- Backbone and heat sink of a small four-rotor drone; 150 a year.
- Datum: centre of the underside; x across, y aft, z up.
- Motors: axes (±63, ±52), seats at z = 6, base 15 mm across, four M2 holes on a 9 mm circle, 45° off the leads, which run inboard 22° toward the waist. Each pushes up 3.3 N or down 4.3 N.
- Duct bores above: radius 47.9, for air.
- Guard frame on top: M2 screws from below at (±46.5, 0) and (±19, ±81); 2.2 mm pegs at (±41.5, 0).
- Boards: M3 on a 30.5 mm square at the centre, set low, with air from beneath.
- Heat: 7 W at x = ±32, y = 0; 1.3 W at each front guard screw.
- Battery rail below: M2 at (0, -55), (0, -16), (0, 38); 88 N upward in a landing.
- Battery latch: barb 5.2 mm wide catches an edge at y = 86; the pack stops against the plate's tail edge at y = 89.5.
- Camera frame, 26.6 mm wide, ends at y = -80.

The plate must be stiff at the motors and spread heat, so I choose 6061-T6 over carbon laminate, which is lighter but conducts poorly through its thickness. It is routed from 6 mm plate, then tumbled and black-anodised.

The full 6 mm stays in the struts and rims. The bay is cut to a 1.5 mm floor, which sets the boards low, and its openings admit air and save mass. Three struts hold each motor from the body side only. If one 2 mm strut took the whole 4.3 N, its root would see 4.3 x 47.9 / (2 x 6² / 6) = 17 MPa.

Inside corners have 1.7 mm radii in the outline and the latch slot, and 3.5 mm in the rest of the bay, so round cutters reach them. Counterbores 2 mm deep sink the M2 cap heads flush. A 9 x 9 mm slot ends at y = 86 to catch the battery's barb.

The part in build123d (millimetres):

```python
"""Base plate."""

import math
from build123d import *

ROTOR_X, ROTOR_Y = 63, 52
QUARTERS = [(1, -1), (-1, -1), (-1, 1), (1, 1)]  # front left, front right, rear right, rear left
ROTORS = [(sx * ROTOR_X, sy * ROTOR_Y) for sx, sy in QUARTERS]
GAP = 0.3  # the bay ends this far behind the latch slot
UP = (Align.CENTER, Align.CENTER, Align.MIN)
PLATE_T = 6
FLOOR_T = 1.5
PLATE_DUCT_R, RIM_R = 47.9, 49.5  # the rim runs round each duct between these radii
PLATE_WAIST, PLATE_NOSE, PLATE_TAIL, HORN_X, HORN_Y = 56, -79, 89.5, 28, 85
MOTOR_PAD_D, STRUT_W, LEAD_STRUT_W = 15, (1.4, 2), (2.2, 4.2)  # widths at the motor and at the rim
END_STRUT, END_STRUT_OFFSET, LEAD_STRUT, WAIST_STRUT = -30, 4.8, 22, 78  # angles from the line across the craft, toward the waist
INSIDE_R = 1.7  # inside corners of the routed outline
POCKET_R = 3.5
MOTOR_PCD, MOTOR_CLOCK, SHAFT_HOLE_D = 9, 45, 3
PLATE_HOLE_D, COUNTERBORE_D, COUNTERBORE_DEEP = 2.2, 4.2, 2
STACK_PITCH, STACK_HOLE_D = 30.5, 3.2  # the 30.5 mm M3 square of flight electronics
STACK = [(sx * STACK_PITCH / 2, sy * STACK_PITCH / 2) for sx, sy in QUARTERS]
CATCH_Y, CATCH_SLOT = 86, (9, 9)  # the battery's barb rises into this slot and catches on its rear edge
RAIL_SCREWS = [(0, -55), (0, -16), (0, 38)]
BELLY_VENT = (48, 22)  # air enters on both sides of the battery rail, under the motor controller
FLOOR_WINDOWS = {-68: (17, 14), 24.5: (22, 17), 58.5: (21, 30)}  # lighten the floor
PEG_X = 41.5
PEG_HOLE_D = 2.6
WAIST_SCREW_X, END_SCREW_X, END_SCREW_Y = 46.5, 19, 81
COLUMNS = [(s * WAIST_SCREW_X, 0) for s in (1, -1)] + [(sx * END_SCREW_X, sy * END_SCREW_Y) for sx, sy in QUARTERS]
NOSE_HALF = 13.3


def polar(radius, angle, centre=(0, 0)):
    return centre[0] + radius * math.cos(math.radians(angle)), centre[1] + radius * math.sin(math.radians(angle))


def both_sides(half):
    """A closed outline, symmetric about its first coordinate's zero, from one half of it."""
    return [*half, *[(-a, b) for a, b in reversed(half) if a]]


def toward(quarter, angle):
    """The heading of a strut in that quarter of the craft."""
    sx, sy = quarter
    return math.degrees(math.atan2(-sy * math.sin(math.radians(angle)), -sx * math.cos(math.radians(angle))))


def corners(sketch, inside):
    """The sharp inside or outside corners of a sketch."""
    face, found = sketch.face(), []
    for v in face.vertices():
        share = sum(face.is_inside((*polar(0.05, a + 3, (v.X, v.Y)), v.Z)) for a in range(0, 360, 15))
        if share >= 14 if inside else share <= 10:
            found.append(v)
    return found


def plate_outline():
    """The body between the four ducts, and three tapered struts out to each motor pad."""
    with BuildSketch() as plan:
        Polygon(*both_sides([(NOSE_HALF + 1, PLATE_NOSE), (NOSE_HALF + 1, -HORN_Y), (HORN_X, -HORN_Y), (HORN_X, -ROTOR_Y), (PLATE_WAIST, -ROTOR_Y / 2),
                             (PLATE_WAIST, ROTOR_Y / 2), (HORN_X, ROTOR_Y), (HORN_X, HORN_Y - 2), (22, HORN_Y), (12, PLATE_TAIL)]), align=None)
        with Locations(*ROTORS):
            Circle(PLATE_DUCT_R, mode=Mode.SUBTRACT)
            Circle(MOTOR_PAD_D / 2)
        for (sx, sy), centre in zip(QUARTERS, ROTORS):
            for angle, (tip, root), offset in ((END_STRUT, STRUT_W, END_STRUT_OFFSET), (LEAD_STRUT, LEAD_STRUT_W, 0), (WAIST_STRUT, STRUT_W, 0)):
                with Locations(Location(centre, toward((sx, sy), angle) - 90) * Pos(sx * sy * offset, 0)):
                    Polygon(*both_sides([(tip / 2, 0), (root / 2, RIM_R)]), align=None)
        fillet(corners(plan, inside=True), INSIDE_R)
    return plan.sketch


def plate_pocket():
    """The electronics bay, open toward the nose."""
    with BuildSketch() as plan:
        Polygon(*both_sides([(11.5, PLATE_NOSE - 8), (11.5, -78), (30, -62), (PEG_X - 3, -20), (PEG_X - 3, 20), (30, 66), (14, 78), (11, CATCH_Y + GAP)]), align=None)
        with Locations(*ROTORS):
            Circle(RIM_R, mode=Mode.SUBTRACT)
        fillet(corners(plan, inside=False), POCKET_R)
    return plan.sketch


def plate_slots():
    """Openings through the bay's floor."""
    with BuildSketch() as plan:
        RectangleRounded(*BELLY_VENT, POCKET_R)
        for y, size in FLOOR_WINDOWS.items():
            with Locations((0, y)):
                RectangleRounded(*size, POCKET_R)
        with Locations((0, CATCH_Y - CATCH_SLOT[1] / 2)):
            RectangleRounded(*CATCH_SLOT, INSIDE_R)
    return plan.sketch


LEAD_WAYS = [toward(q, LEAD_STRUT) for q in QUARTERS]
MOTOR_SCREWS = [polar(MOTOR_PCD / 2, way + MOTOR_CLOCK + 90 * k, centre) for centre, way in zip(ROTORS, LEAD_WAYS) for k in range(4)]
PEGS = [(PEG_X, 0), (-PEG_X, 0)]

with BuildPart() as plate:
    extrude(plate_outline(), PLATE_T)
    extrude(Pos(0, 0, FLOOR_T) * plate_pocket(), PLATE_T, dir=(0, 0, 1), mode=Mode.SUBTRACT)
    extrude(plate_slots(), PLATE_T, mode=Mode.SUBTRACT)
    with Locations(*MOTOR_SCREWS, *COLUMNS, *RAIL_SCREWS):
        Hole(PLATE_HOLE_D / 2)
    with Locations(*STACK):
        Hole(STACK_HOLE_D / 2)
    with Locations(*MOTOR_SCREWS, *COLUMNS):
        Cylinder(COUNTERBORE_D / 2, COUNTERBORE_DEEP, align=UP, mode=Mode.SUBTRACT)
    with Locations(*ROTORS):
        Hole(SHAFT_HOLE_D / 2)
    with Locations(*PEGS):
        Hole(PEG_HOLE_D / 2)

result = plate.part
```
